The frame and housing of a small upwind turbine's head. It must also steer the rotor, 135 mm ahead of the yaw axis, into the wind.

- Datum: shaft axis crossing yaw axis. The shaft is tilted 4 degrees, nose up.
- Front cover: meets it 63 mm ahead; lip 142 across, 3 long, with a 2 mm O-ring behind it. Four M6 screws on a 130 circle.
- Stator: 136.08 across, rear face 45 ahead, located by a 3 mm dowel. It sheds about 75 W.
- Yaw bearings: two, 68 × 15, top face 62 below; under them a circlip and a seal 68 × 7. A fixed flange lies 120 below.
- Brush gear: two M4 screws, 37.5 to each side, seat 18 ahead. It goes in from the front.
- Loads: 430 N thrust, 18.5 N m braking torque, side gusts of 50 m/s (1,530 Pa).
- Rain and frost; condensate must get out.
- Drain plugs: two, M5 × 4, porous, flush with the underside, 45 ahead of the yaw axis and 45 behind it.
- 20,000 a year.

One A380 die casting replaces frame, shell and tail, and the volume pays for the die. It parts along the fin's plane. A long slide draws out through the mouth, so the hollow narrows all the way aft and the inner bosses run back into the wall. A short slide cores the yaw boss.

The fin is 4 mm thick and reaches about 510 mm behind the yaw axis. With a drag coefficient of 1.1, 0.031 m² × 1,530 Pa × 1.1 = 52 N, and at 385 mm, the middle of that area, that turns the head with 20 N m.

The stator's seat is turned to 136 mm, a press fit, and is 13.5 mm long. On that diameter aluminium outgrows steel by 0.0013 mm per degree, so 60 degrees of warming use up the 0.08 mm of press. A retaining compound for 175 °C holds the stator then, and passes its heat. The lip's recess is 4.5 deep, which leaves 1.5 mm for the 2 mm O-ring.

The yaw boss is 77 mm across round a 68 bore, a 4.5 mm wall. Two ledges, 3 mm thick, form the shoulder over the bearings. Three shallow ribs a side add cooling surface. Two tapped M5 drains sit in the floor, fore and aft of the boss.

The model, in build123d:

```python
"""Body. The origin is the brief's datum. X runs aft along the shaft, which lies level here, so the yaw axis leans 4 degrees, its top forward."""

import functools
import math
from build123d import *

TILT = 4  # nose up, to keep the blade tips off the pole
FIRST_SCREW = 45  # the screws of cover and flanges stand astride the centre lines
DRILL_POINT, LEAD_ANGLE, TAP_RUN_OUT = 118, 30, 3  # a tap's hole is drilled so many pitches deeper
CAST_STOCK, BORE_STOCK, CAST_BLEND = 0.5, 0.3, 1  # on the die castings' machined faces, at the mouths of their bores, and in their inside corners
CAST_DRAFT = 1.5
LEAST_DRAFT = 0.55
OVERRUN = 10  # how far a notch runs on into the air, or a boss into its wall
COVER_SCREW = (6, 65, 10, 6, 5)  # ISO 4762
DRAIN_THREAD = 5
BOSS_D, BOSS_Z, BOSS_H, BOSS_BLEND, BOSS_EDGE = 77, -102, 70, 6, 1.5
YAW_BEARING = (40, 49, 68, 15, 59, 1)  # ISO 15, 6008-2RZ/C3, in M7: bore, inner ring, outside, width, seal, corner
YAW_BEARING_Z = (-92, -77)
YAW_SHOULDER_Z = YAW_BEARING_Z[1] + YAW_BEARING[3]
LEDGE_T, LEDGE_X, LEDGE_Y, LEDGE_BORE = 3, (-24, 92), (22, 47), 61  # two ledges form the shoulder over the bearings
BOSS_CLIP = (59.5, 71, 2.5)  # DIN 472 68: inside, groove, thickness
BOSS_GROOVE_W = 2.65
HOLDER_SEAT_X = -18
HOLDER_SCREW_Y = 37.5
HOLDER_BOSS_D, HOLDER_BOSS_L, HOLDER_WEB = 8, 150, 2.5
HOLDER_THREAD = 4
HOLDER_PITCH = 0.7
HOLDER_TAP = 9
SEAM_X, BODY_R, SEAM_R, SEAM_CHAMFER = -63, 73.5, 73.8, 1.5
BODY_ROWS = [  # x, half width, bottom, top
    (SEAM_X, BODY_R, -BODY_R, BODY_R), (-48, 73.5, -73.5, 73.5), (-32, 72.5, -73, 72), (3, 68, -72.5, 65.5), (30, 62, -71, 58.5),
    (58, 54, -66.5, 50.5), (93, 43.5, -54.5, 41), (117, 36.5, -46, 35.5), (140, 31, -40, 31.5), (188, 21.5, -31, 25),
    (237, 14.5, -25, 20), (261, 11.5, -24, 17), (286, 9, -24.5, 12.5), (311, 6.5, -26.5, 5), (336, 4.5, -29.5, -3.5),
    (361, 4, -32.5, -12.5), (386, 3.5, -34.5, -22), (408, 1, -33, -30)]
ROOM_ROWS = [  # the core that draws out through the mouth
    (SEAM_X - 2, 67.7, -67.7, 67.7), (-32, 67, -67.3, 66.8), (-15, 66.4, -67.1, 65.2), (3, 64.5, -66.8, 62), (30, 59, -66, 55.5),
    (58, 51, -62.5, 47.5), (93, 40.5, -51.5, 38), (117, 33.5, -43, 32.5), (140, 28, -37, 28.5), (188, 18.5, -28, 22),
    (237, 11.5, -22, 17), (261, 8.5, -21, 14), (286, 6, -20.5, 9), (311, 3.5, -20, 1), (330, 2.2, -18.5, -8)]
CORE_TIP_R = 0.6
RIB_SECTION = [(0.49, 0), (0.35, 0.23), (0.2, 0.58), (0.07, 0.92)]  # each flank is hollow: share of the spacing, share of the height
RIB_LEVELS, RIB_SUNK = (-1, 0, 1), 0.3
RIB_ROWS = [  # x, spacing, height over the skin
    (SEAM_X - CAST_STOCK, 19.5, 1.4), (-48, 19.5, 1.4), (-20, 19, 2.2), (60, 17, 2.4), (88, 16, 1.8), (103, 15.5, -0.1)]
FIN_T, FIN_EDGE = 4, 1
FIN_CORNERS = [  # x, z, radius
    (205, -10, 0), (205, 20.5, 0), (283, 20.5, 55), (389, 174, 45), (515, 185.5, 9), (426, -34, 16), (385, -33, 0), (300, -18, 0)]
FIN_BLEND_ROWS = [(245, 2.1), (261, 3.8), (286, 5.7), (311, 5.1), (336, 3.9), (361, 3.5), (386, 2.9), (398, 2.05)]  # x, half width of the fin's blend on the boom
FIN_BLEND_SUNK = 0.07
FLASH = [(432, 162), (388, 94.5), (404, 97.5), (384, 54), (438.5, 114), (418, 112.5)]  # the lightning cut-out
FLASH_R = 1
SEAT_LEAD, SEAL_LEAD = 0.3, 0.6
DRAINS = [(-45, -70, 5.5), (45, -71.2, 4)]  # the floor drains on both sides of the yaw boss, below the bearings' top: x, z of the plug's face, wall
SCREW_BOSS_W, SCREW_BOSS_L, SCREW_PIN = 9.2, 110, (2.15, 1.75, 13)  # each boss has a cored hole: radius at its mouth and floor, depth
STATOR_D = 136
STATOR_X = -79
STACK = 34
SEAT_END_X = STATOR_X + STACK
DOWEL_D = 3
DOWEL_ANGLE = 15
DOWEL_BOSS_W = 7
DOWEL_HOLE = 9
LIP_D = 142
LIP_H = 3
O_RING_GAP = 1.5
COVER_PCD = 130
COVER_SCREWS = 4
COVER_THREAD = COVER_SCREW[0]
COVER_PITCH = 1
COVER_TAP = 15
POCKET_DRAFT = 3
UPRIGHT = Rot(0, -TILT, 0)  # the yaw frame, seen from the body
UP = (Align.CENTER, Align.CENTER, Align.MIN)
DOWN = (Align.CENTER, Align.CENTER, Align.MAX)


def tan(degrees):
    return math.tan(math.radians(degrees))


def polar(radius, degrees):
    return radius * math.cos(math.radians(degrees)), radius * math.sin(math.radians(degrees))


def across(x):
    """The plane square to the shaft at x: its X points up, its Z aft."""
    return Plane((x, 0, 0), x_dir=(0, 0, 1), z_dir=(1, 0, 0))


def spaced(count, first=0):
    return [first + 360 * k / count for k in range(count)]


def row_at(rows, x):
    """The row at x, on smooth curves through the given rows that never overshoot them."""
    rates = [[(v - u) / (b[0] - a[0]) for u, v in zip(a, b)] for a, b in zip(rows, rows[1:])]
    slopes = [rates[0], *([2 * p * q / (p + q) if p * q > 0 else 0 for p, q in zip(a, b)] for a, b in zip(rates, rates[1:])), rates[-1]]
    k = sum(row[0] < x for row in rows[1:-1])
    h = rows[k + 1][0] - rows[k][0]
    t = (x - rows[k][0]) / h
    return [(1 + 2 * t) * (1 - t) ** 2 * a + t * (1 - t) ** 2 * h * p + t * t * (3 - 2 * t) * b + t * t * (t - 1) * h * q
            for a, b, p, q in zip(rows[k], rows[k + 1], slopes[k], slopes[k + 1])]


def even(rows, count):
    return [row_at(rows, rows[0][0] + (rows[-1][0] - rows[0][0]) * k / (count - 1)) for k in range(count)]


def oval(x, half, bottom, top, first=30):
    """An elliptical section across X."""
    points = [Vector(x, half * c, (top + bottom) / 2 + (top - bottom) / 2 * s) for c, s in (polar(1, a) for a in spaced(16, first))]
    return Wire([Edge.make_spline(points, periodic=True, parameters=list(range(17)))])


def turned(points, mode=Mode.ADD):
    """Revolves an outline of (radius, z) or (radius, z, corner radius) about Z, in the part that is being built."""
    face = Face(Wire.make_polygon([(r, 0, z) for r, z, *_ in points]))
    for r, z, radius in (p for p in points if len(p) > 2):
        face = face.fillet_2d(radius, face.vertices().sort_by_distance((r, 0, z))[:1])
    return revolve(face, Axis.Z, mode=mode)


def round_solid(outline):
    with BuildPart() as part:
        turned(outline)
    return part.part


def sharp(sketch):
    """The corners of a sketch at which its outline kinks."""
    ends, corners = [(tuple(edge @ end), edge % end) for edge in sketch.edges() for end in (0, 1)], []
    for corner in sketch.vertices():
        a, b = (way for place, way in ends if math.dist(place, tuple(corner)) < 1e-4)
        if a.cross(b).length > 0.05:
            corners.append(corner)
    return corners


def drilled(d, depth):
    """The outline of a blind hole from z = 0, with the drill's point."""
    return [(0, 0), (d / 2, 0), (d / 2, depth), (0, depth + d / 2 / tan(DRILL_POINT / 2))]


def tapped(d, pitch, depth):
    """A blind tapped hole along Z."""
    with BuildPart() as part:
        turned(drilled(d - pitch, depth + TAP_RUN_OUT * pitch))
        Cylinder(d / 2, depth, align=UP)
    return part.part


def on_skin(skin_rows, x, z, height):
    """A point at a height over the side of hull or cover."""
    _, half, bottom, top = row_at(skin_rows, x)
    rise = (2 * z - top - bottom) / (top - bottom)
    skin = Vector(x, half * math.sqrt(1 - rise ** 2), z)
    return skin + Vector(0, skin.Y / half ** 2, 2 * rise / (top - bottom)).normalized() * height


def cooling_ribs(skin_rows, rib_rows):
    """Three crested ribs on each side, which fade into the skin."""
    shape, ribs = [*[(-u, v) for u, v in RIB_SECTION], (0, 1), *RIB_SECTION[::-1]], []
    for level in RIB_LEVELS:
        sections = []
        for x, spacing, height in rib_rows:
            crest = [on_skin(skin_rows, x, (level + u) * spacing, v * (height + RIB_SUNK) - RIB_SUNK) for u, v in shape]
            sections.append(Wire([Edge.make_spline(crest, parameters=[u for u, _ in shape]), Edge.make_line(crest[-1], crest[0])]))
        ribs.append(Solid.make_loft(sections))
    return ribs + [solid.mirror(Plane.XZ) for solid in ribs]


def fin_blend():
    """The hollow fillets in which the fin grows out of the boom."""
    face, sections = FIN_T / 2 - FIN_BLEND_SUNK, []
    for x, y in even(FIN_BLEND_ROWS, 14):
        _, half, bottom, top = row_at(BODY_ROWS, x)
        z = (top + bottom) / 2 + (top - bottom) / 2 * math.sqrt(1 - (y / half) ** 2)
        foot = on_skin(BODY_ROWS, x, z, -FIN_BLEND_SUNK)
        slope = (on_skin(BODY_ROWS, x, z, 0) - foot).normalized().rotate(Axis.X, 90)
        leg = (face - foot.Y) / slope.Y
        right = [foot, foot + slope * leg, foot + (slope + Vector(0, 0, 1)) * leg]
        left = [Vector(p.X, -p.Y, p.Z) for p in right[::-1]]
        sections.append(Wire([Edge.make_bezier(*right), Edge.make_line(right[-1], left[0]), Edge.make_bezier(*left), Edge.make_line(left[-1], right[0])]))
    return Solid.make_loft(sections)


@functools.cache
def body_outside():
    """The casting before it is cored: hull, yaw boss, ribs and fin."""
    hull = Solid.make_loft([oval(*row) for row in even([(SEAM_X - CAST_STOCK, *BODY_ROWS[0][1:]), *BODY_ROWS[1:]], 30)])
    ribs, blend = cooling_ribs(BODY_ROWS, even(RIB_ROWS, 17)), fin_blend()
    with BuildPart() as fin:
        with BuildSketch(Plane.XZ) as side:
            Polygon(*[corner[:2] for corner in FIN_CORNERS[::-1]], align=None)
            for x, z, radius in FIN_CORNERS:
                if radius:
                    fillet(side.vertices().sort_by_distance((x, z, 0))[0], radius)
        extrude(amount=FIN_T / 2, both=True)
        fillet([edge for face in fin.faces().filter_by(Axis.Y) for edge in face.edges()], FIN_EDGE)
        with BuildSketch(Plane.XZ) as flash:
            Polygon(*FLASH, align=None)
            fillet(flash.vertices(), FLASH_R)
        extrude(amount=FIN_T, both=True, mode=Mode.SUBTRACT)
    with BuildPart() as part:
        add(hull)
        with Locations(UPRIGHT * Pos(0, 0, BOSS_Z)):
            Cylinder(BOSS_D / 2, BOSS_H, rotation=(0, 0, 90), align=UP)
        boss = part.faces().filter_by(GeomType.CYLINDER)[0]
        fillet(boss.edges().filter_by(GeomType.BSPLINE), BOSS_BLEND)
        fillet(part.edges().filter_by(GeomType.CIRCLE).sort_by(Axis.Z)[0], BOSS_EDGE)
        add(ribs)
        add(fin.part)
        add(blend)
    return part.part


@functools.cache
def body_room():
    """What the long slide leaves hollow; bosses and ledges run aft into the wall, so that it draws."""
    mouth, (start, end), (inner, outer) = ROOM_ROWS[0][0], LEDGE_X, LEDGE_Y
    with BuildPart() as recess:
        with BuildSketch(across(mouth)):
            Circle(LIP_D / 2 - BORE_STOCK)
        extrude(amount=SEAM_X + LIP_H + O_RING_GAP - CAST_STOCK - mouth, taper=POCKET_DRAFT)
        fillet(recess.edges().filter_by(GeomType.CIRCLE).sort_by(Axis.X)[-1], CAST_BLEND)
    with BuildPart() as screw_bosses:
        with BuildSketch(across(SEAT_END_X - CAST_STOCK)), PolarLocations((COVER_PCD + OVERRUN) / 2, COVER_SCREWS, FIRST_SCREW):
            SlotCenterToCenter(OVERRUN, SCREW_BOSS_W)
        with BuildSketch(across(SEAT_END_X - CAST_STOCK)), PolarLocations((COVER_PCD + OVERRUN) / 2, 1, DOWEL_ANGLE):
            SlotCenterToCenter(OVERRUN, DOWEL_BOSS_W)
        extrude(amount=SCREW_BOSS_L, taper=-LEAST_DRAFT)
        with Locations(across(SEAT_END_X - 2 * CAST_STOCK)), PolarLocations(COVER_PCD / 2, COVER_SCREWS, FIRST_SCREW):
            Cone(*SCREW_PIN, align=UP, mode=Mode.SUBTRACT)
    with BuildPart() as holder_bosses:
        with BuildSketch(across(HOLDER_SEAT_X)) as keyhole:
            with PolarLocations(HOLDER_SCREW_Y, 2, 90):
                Circle(HOLDER_BOSS_D / 2)
                Rectangle(BODY_R - HOLDER_SCREW_Y, HOLDER_WEB, align=(Align.MIN, Align.CENTER))
            fillet([corner for corner in sharp(keyhole) if abs(corner.Y) < BODY_R - 1], HOLDER_WEB)
        extrude(amount=HOLDER_BOSS_L, taper=-LEAST_DRAFT)
    with BuildPart() as part:
        add(Solid.make_loft([oval(*row, first=20) for row in even(ROOM_ROWS, 26)]))
        fillet(part.faces().sort_by(Axis.X)[-1].edges(), CORE_TIP_R)
        add(screw_bosses.part, mode=Mode.SUBTRACT)
        add(holder_bosses.part, mode=Mode.SUBTRACT)
        with BuildSketch(UPRIGHT * Pos(0, 0, YAW_SHOULDER_Z + LEDGE_T)):
            Polygon((start, inner), (end, inner - (end - start) * tan(CAST_DRAFT)), (end, outer), (start, outer), align=None)
            mirror(about=Plane.XZ)
        extrude(amount=-YAW_BEARING[3], mode=Mode.SUBTRACT)
        feet = part.faces().sort_by(SortBy.AREA)[-1].inner_wires().edges()
        fillet([edge for edge in feet if edge.bounding_box().size.X > LEDGE_T], CAST_BLEND)
        add(recess.part)
    return part.part


def yaw_bore_outline():
    """Lead-in, the seat of seal and bearings, and the opening between the ledges."""
    bore, top = YAW_BEARING[2] / 2, YAW_SHOULDER_Z + 2 * LEDGE_T
    return [(0, BOSS_Z - 1), (bore + SEAL_LEAD + tan(LEAD_ANGLE), BOSS_Z - 1), (bore, BOSS_Z + SEAL_LEAD / tan(LEAD_ANGLE)),
            (bore, YAW_SHOULDER_Z), (LEDGE_BORE / 2, YAW_SHOULDER_Z), (LEDGE_BORE / 2, top), (0, top)]


def mouth_outlines():
    """The rim with the seam's chamfer; and the recess for the cover's lip with the stator's seat. Z runs aft from the seam."""
    lip, seat, recess = LIP_D / 2, STATOR_D / 2, LIP_H + O_RING_GAP
    return ([(BODY_R + 2, -1), (BODY_R + 2, SEAM_CHAMFER), (SEAM_R, SEAM_CHAMFER), (SEAM_R - SEAM_CHAMFER, 0)],
            [(lip + SEAT_LEAD, 0), (lip, SEAT_LEAD), (lip, recess), (seat + SEAT_LEAD, recess), (seat, recess + SEAT_LEAD), (seat, SEAT_END_X - SEAM_X)])


outside, room = body_outside(), body_room()
(rim, bores), seat = mouth_outlines(), SEAT_END_X - SEAM_X
cover_hole, holder_hole = tapped(COVER_THREAD, COVER_PITCH, COVER_TAP), tapped(HOLDER_THREAD, HOLDER_PITCH, HOLDER_TAP)
dowel_hole = round_solid(drilled(DOWEL_D, DOWEL_HOLE))
with BuildPart() as yaw_bore:
    turned(yaw_bore_outline())
    with Locations((0, 0, YAW_BEARING_Z[0])):  # DIN 472 groove
        Cylinder(BOSS_CLIP[1] / 2, BOSS_GROOVE_W, align=DOWN)
    with Locations(*[(x, 0, YAW_SHOULDER_Z) for x, *_ in DRAINS]):
        Cylinder(DRAIN_THREAD / 2, YAW_BEARING[3], align=DOWN)
with BuildPart() as mouth:
    turned([(0, -1), *rim, *bores, (0, seat)])
    with Locations((0, 0, seat)), PolarLocations(COVER_PCD / 2, COVER_SCREWS, FIRST_SCREW):
        add(cover_hole)
    with Locations((*polar(COVER_PCD / 2, DOWEL_ANGLE), seat)):
        add(dowel_hole)
    with Locations((0, 0, HOLDER_SEAT_X - SEAM_X)), PolarLocations(HOLDER_SCREW_Y, 2, 90):
        add(holder_hole)
with BuildPart() as part:
    add(outside)
    add(room, mode=Mode.SUBTRACT)
    with Locations(UPRIGHT):
        add(yaw_bore.part, mode=Mode.SUBTRACT)
    with Locations(across(SEAM_X)):
        add(mouth.part, mode=Mode.SUBTRACT)

result = part.part
```
